When a 12 kV, 630 A load-break switch opens, the last contact draws an arc that must be put out within the blade's stroke. This part surrounds that contact. Measured from the blade's hinge axis, with 90° straight up, the fixed copper horn is 6 mm thick, lies between radii 358 and 389.8 mm and runs from 84.5° to 98°. It has an M6 thread through it at radius 374 mm and 86°. The arcing blade is 8 mm thick and slides along one face of the horn. Its tip is 16 mm wide, reaches a radius of 387 mm and swings from about 89° to beyond 120°. It parts from the horn at about 1 m/s and leaves the chute at about 3 m/s. The part is fixed to the horn alone. Each substation holds six; 240 a year.

The arc goes out if it is stretched in a narrow slot whose walls give off gas when heated. Acrylic does that, and it insulates.

The slot is 15 mm wide: 6 for the horn, 8 for the blade and 1 of play. Its roof is at a radius of 390 mm, 3 mm over the blade's tip. The chute follows the blade's path from 84° to 114°. The horn ends at 98°, so the arc is drawn through another 16°, which is about 104 mm of slot. Both ends and the underside are open for the blade and the gas.

The cheeks are 8 mm thick and the back 14, for an overall width of 31 mm. One cheek has a 6.6 mm hole for the M6 screw into the horn. Outer corners are rounded to 5 mm.

I mill it from thick sheet. 240 a year would not pay for a mould, and the curved slot is a single pass with a disc cutter or end mill.

CAD program (build123d, mm):

```python
"""Arc chute. The arc is drawn along its slot, whose walls give off the gas that puts it out.

The blade's hinge axis runs along x at y = -60, z = -380; z is up, and the blade opens toward -y.
The horn fills x = -25 to -19, and the blade slides on its -x face.
"""

import math
from build123d import *

INSULATOR_ROW = 210
BAR_W = 50
CONTACT_T = 6
TONGUE_OUT = 60
TONGUE_DOWN = 40
TONGUE_X = (CONTACT_T - BAR_W) / 2  # middle of the horn's thickness
JAW_Z = INSULATOR_ROW - TONGUE_DOWN
ARCING_BLADE_T = 8
CHUTE_RS = (358, 390, 404)
CHUTE_ARC = (84, 114)
CHUTE_CHEEK = 8
CHUTE_SLOT = (TONGUE_X - CONTACT_T / 2 - ARCING_BLADE_T - 1, TONGUE_X + CONTACT_T / 2)
CUT = Mode.SUBTRACT
AXES = {"x": (Plane.YZ, Vector(1, 0, 0)), "y": (Plane.XZ, Vector(0, 1, 0)), "z": (Plane.XY, Vector(0, 0, 1))}


def polar(centre, radius, angle):
    return centre[0] + radius * math.cos(math.radians(angle)), centre[1] + radius * math.sin(math.radians(angle))


def slab(sketch, axis, span, mode=Mode.ADD):
    """Extrudes a sketch, drawn on the other two axes, over a span of this one."""
    plane, way = AXES[axis]
    extrude(Pos(way * min(span)) * plane.location * sketch, abs(span[1] - span[0]), dir=way, mode=mode)


def boss(d, axis, span, spots=((0, 0),), mode=Mode.ADD):
    with BuildSketch() as discs:
        with Locations(*spots):
            Circle(d / 2)
    slab(discs.sketch, axis, span, mode)


def drill(d, axis, span, spots=((0, 0),)):
    boss(d, axis, span, spots, CUT)


def ring_sector(centre, radii, angles):
    with BuildSketch() as shape:
        with BuildLine():
            arcs = [CenterArc(centre, r, angles[0], angles[1] - angles[0]) for r in radii]
            for end in (0, 1):
                Line(arcs[0] @ end, arcs[1] @ end)
        make_face()
    return shape.sketch


BLADE_HINGE = (-TONGUE_OUT, -INSULATOR_ROW - JAW_Z)  # y and z of the blade's hinge axis
CHUTE_SCREW = polar(BLADE_HINGE, sum(CHUTE_RS[:2]) / 2, CHUTE_ARC[0] + 2)

mouth, roof, back = CHUTE_RS
with BuildPart() as chute:
    slab(ring_sector(BLADE_HINGE, (mouth, back), CHUTE_ARC), "x", (CHUTE_SLOT[0] - CHUTE_CHEEK, CHUTE_SLOT[1] + CHUTE_CHEEK))
    fillet(chute.edges().filter_by(Axis.X), 5)
    drill(2 * roof, "x", CHUTE_SLOT, [BLADE_HINGE])
    drill(6.6, "x", (CHUTE_SLOT[1], CHUTE_SLOT[1] + CHUTE_CHEEK), [CHUTE_SCREW])

result = chute.part
```
